A serving robot has a 90 g loudspeaker on each flank, and this piece holds one of them upright over an aluminium deck. Take as datum the deck's top, the plane of the speaker grille's rear face, and the speaker's middle: the deck has M4 threads 18 mm inboard of that plane and 28 mm to each side, while speaker and grille share fixing points for 3.5 mm screws, 66 mm up and 42 mm to each side, the speaker inboard and the grille outboard. The speaker's sounding face is a slot of 60 x 28 mm, a passing leg may push the grille with 50 N, the place is dry, and 6,000 are needed a year.

The job is an angle: a foot on the deck and a wall between speaker and grille. I cut it from 2 mm DC01 steel by laser and bend it once; at this number a press tool isn't needed, and zinc plating is enough in a dry place.

The push decides the gauge. 50 N at 66 mm gives 3.3 N m at the bend, where the sheet is 98 mm wide: 98 x 2² / 6 = 65 mm³, so about 50 MPa, well below yield. The full width is kept down to the foot for this reason.

The foot reaches 26 mm inboard and has two 4.5 mm holes over the deck's threads. The wall is 88 mm high. Its opening of 64 x 30 mm leaves the sounding face free all round, and a 3.9 mm hole on each side lets one screw hold speaker, bracket and grille together.

The part in FreeCAD (millimetres):

```python
"""Speaker bracket. About the middle of its foot's outer edge."""

import math
import FreeCAD as App
import Part
from FreeCAD import Vector

SIDES = (-1, 1)
CLEAR = {3: 3.4, 3.5: 3.9, 4: 4.5, 5: 5.5, 6: 6.6}  # clearance holes
GRILLE_Y = 8
GRILLE_Z = 262
DECK_Z, DECK_T = 191, 5
DECK_TOP = DECK_Z + DECK_T
LIGHT = 2
SPEAKER_X = 178
SPEAKER_PITCH = 84


def pairs(*spots):
    """Each spot and its mirror image across the middle."""
    return [(side * x, *rest) for x, *rest in spots for side in SIDES]


SPEAKER_FOOT_HOLES = pairs((160, GRILLE_Y - 28), (160, GRILLE_Y + 28))


def holes(shape, spots, d, depth, direction):
    """The shape with holes into it, from spots along direction."""
    return shape.cut([Part.makeCylinder(d / 2, depth, spot, direction) for spot in spots])


def folded(length, height, t, y):
    """The section of a bent sheet at y: the inner radius is one thickness."""
    r = 2 * t  # outer radius
    diagonal = Vector(1, 0, -1) * math.sqrt(0.5)
    centre = Vector(-r, y, r)
    foot_end = Vector(-length, y, 0)
    foot_end_top = Vector(-length, y, t)
    outer_foot, outer_wall = Vector(-r, y, 0), Vector(0, y, r)
    inner_foot, inner_wall = Vector(-r, y, t), Vector(-t, y, r)
    top_outer, top_inner = Vector(0, y, height), Vector(-t, y, height)
    edges = [
        Part.LineSegment(foot_end, outer_foot).toShape(),
        Part.Arc(outer_foot, centre + diagonal * r, outer_wall).toShape(),
        Part.LineSegment(outer_wall, top_outer).toShape(),
        Part.LineSegment(top_outer, top_inner).toShape(),
        Part.LineSegment(top_inner, inner_wall).toShape(),
        Part.Arc(inner_wall, centre + diagonal * t, inner_foot).toShape(),
        Part.LineSegment(inner_foot, foot_end_top).toShape(),
        Part.LineSegment(foot_end_top, foot_end).toShape(),
    ]
    return Part.Face(Part.Wire(edges))


def slot(width, height, z):
    """A slot along y in the YZ plane, centred at z, of that overall size."""
    r = height / 2
    y = width / 2 - r
    edges = [
        Part.LineSegment(Vector(0, -y, z - r), Vector(0, y, z - r)).toShape(),
        Part.Arc(Vector(0, y, z - r), Vector(0, y + r, z), Vector(0, y, z + r)).toShape(),
        Part.LineSegment(Vector(0, y, z + r), Vector(0, -y, z + r)).toShape(),
        Part.Arc(Vector(0, -y, z + r), Vector(0, -y - r, z), Vector(0, -y, z - r)).toShape(),
    ]
    return Part.Face(Part.Wire(edges))


height = GRILLE_Z - DECK_TOP
bracket = folded(26, height + 22, LIGHT, -49).extrude(Vector(0, 98, 0))
bracket = bracket.cut(slot(64, 30, height).extrude(Vector(-LIGHT, 0, 0)))
speaker_holes = [Vector(0, y, z) for y, z in pairs((SPEAKER_PITCH / 2, height))]
bracket = holes(bracket, speaker_holes, CLEAR[3.5], LIGHT, Vector(-1, 0, 0))
foot_holes = [Vector(x - SPEAKER_X, y - GRILLE_Y, LIGHT) for x, y in SPEAKER_FOOT_HOLES if x > 0]
bracket = holes(bracket, foot_holes, CLEAR[4], LIGHT, Vector(0, 0, -1))

result = bracket
Part.show(result)
```
